In a robot's wrist, a short shaft turns the pitch drive through a right angle: a bevel gear on one end drives it and a toothed pulley on the other passes the motion on. Measured from the gear end, the gear's 17 mm bore covers 0 to 24 mm, a 2 mm shim follows, and two 20 × 42 × 12 mm ball bearings sit at 26 to 38 and 78 to 90 mm. A seal with a 25 mm lip at 40 to 47 mm keeps the gear oil away from the dry belt, and the pulley's 17 mm bore covers 93 to 116 mm. Both hubs have keyways for 5 × 5 × 16 mm keys. The gear is a spiral mitre gear of module 3.5 with 20 teeth, a 20° pressure angle and a 35° spiral; its teeth bear at a mean radius of 29.5 mm, 5.5 mm from the gear end. Peak torque is 35 N·m, at which the belt pulls with about 1 kN at 105.5 mm; speed is 3,400 rpm in both directions. Build rate: 1,000 a year.

The steps follow the order of fitting: 17 mm for the gear, 20 for a bearing, 25 in the middle, then 20 and 17 again. Both bearings come on from the ends and stop against the 25 mm middle, which is also the seal's running land. No spacer is needed between them.

The 17 mm ends are the thin places. The torque gives 36 MPa of shear there before the keyseat's notch. The belt's 1 kN acts 12.5 mm outside the step at 93 mm, so it adds about 26 MPa of bending. The gear end is bent harder. Its teeth, 18.5 mm outside the step at 24 mm, push with 1.2 kN around the shaft and, in the worse direction of turning, 0.96 kN along it and 0.2 kN outward. That makes 39 N·m at the step, or about 81 MPa. 42CrMo4 leaves a wide margin for notches and constant reversing, and it can be hardened locally.

That matters at the seal, where a soft shaft would soon wear a groove at 3,400 rpm. The land is therefore induction-hardened and ground together with the bearing seats. The shaft is turned in a collet to 116 mm, and its two keyseats are milled in V-blocks.

The part in FreeCAD (millimetres):

```python
"""A5 cross shaft."""

import FreeCAD as App
import Part
from FreeCAD import Vector

RING_FIT = 0.01
LEAD_IN = 0.5
B6004_WIDTH = 12
CROSS_SEAL_BORE = 25
SMALL_KEY = (5, 5, 16, 3)  # DIN 6885 A: width, height, length, sunk


def stepped(steps, edge):
    """The line of a row of steps in radius and z, with a chamfer on each corner that stands out."""
    line, start = [], 0
    for k, (d, end) in enumerate(steps):
        drops = [(d - steps[j][0]) / 2 if 0 <= j < len(steps) else edge for j in (k - 1, k + 1)]
        first, last = ((edge if drop > edge + 0.45 else drop) if drop > 0.2 else 0 for drop in drops)
        line += [(d / 2 - first, start), (d / 2, start + first), (d / 2, end - last), (d / 2 - last, end)]
        start = end
    return list(dict.fromkeys(line))


def keyseat(d, z, key=SMALL_KEY):
    width, height, length, sunk = key
    x, r, reach = d / 2 - sunk, width / 2, (length - width) / 2
    low, high = z - reach, z + reach
    outline = Part.Wire([
        Part.LineSegment(Vector(x, r, low), Vector(x, r, high)).toShape(),
        Part.Arc(Vector(x, r, high), Vector(x, 0, high + r), Vector(x, -r, high)).toShape(),
        Part.LineSegment(Vector(x, -r, high), Vector(x, -r, low)).toShape(),
        Part.Arc(Vector(x, -r, low), Vector(x, 0, low - r), Vector(x, r, low)).toShape(),
    ])
    return Part.Face(outline).extrude(Vector(height, 0, 0))


BELT_FLOOR_Y = 116
BLOCK_Y = (50, 98, 114)


def turned(outside, keys=()):
    """A turned blank with its keyseats as (diameter, z, key)."""
    points = [(0, 0), *stepped(outside, LEAD_IN), (0, outside[-1][1]), (0, 0)]
    section = Part.Face(Part.makePolygon([Vector(r, 0, z) for r, z in points]))
    part = section.revolve(Vector(0, 0, 0), Vector(0, 0, 1), 360)
    for seat in keys:
        part = part.cut(keyseat(*seat))
    return part


MITRE_HUB = (24, 48)
PULLEY_WIDTH = 23
CROSS_PULLEY_Y = BELT_FLOOR_Y + 1
SEAT = {d: d + RING_FIT for d in (17, 20)}
HUB = MITRE_HUB[1] - MITRE_HUB[0]

inner, outer, pulley_at = (y - MITRE_HUB[0] for y in (BLOCK_Y[0] + B6004_WIDTH, BLOCK_Y[2] - B6004_WIDTH, CROSS_PULLEY_Y))

result = turned(
    [(SEAT[17], HUB), (SEAT[20], inner), (CROSS_SEAL_BORE, outer), (SEAT[20], pulley_at), (SEAT[17], pulley_at + PULLEY_WIDTH)],
    [(17, HUB / 2, SMALL_KEY), (17, pulley_at + PULLEY_WIDTH / 2, SMALL_KEY)],
)
Part.show(result)
```
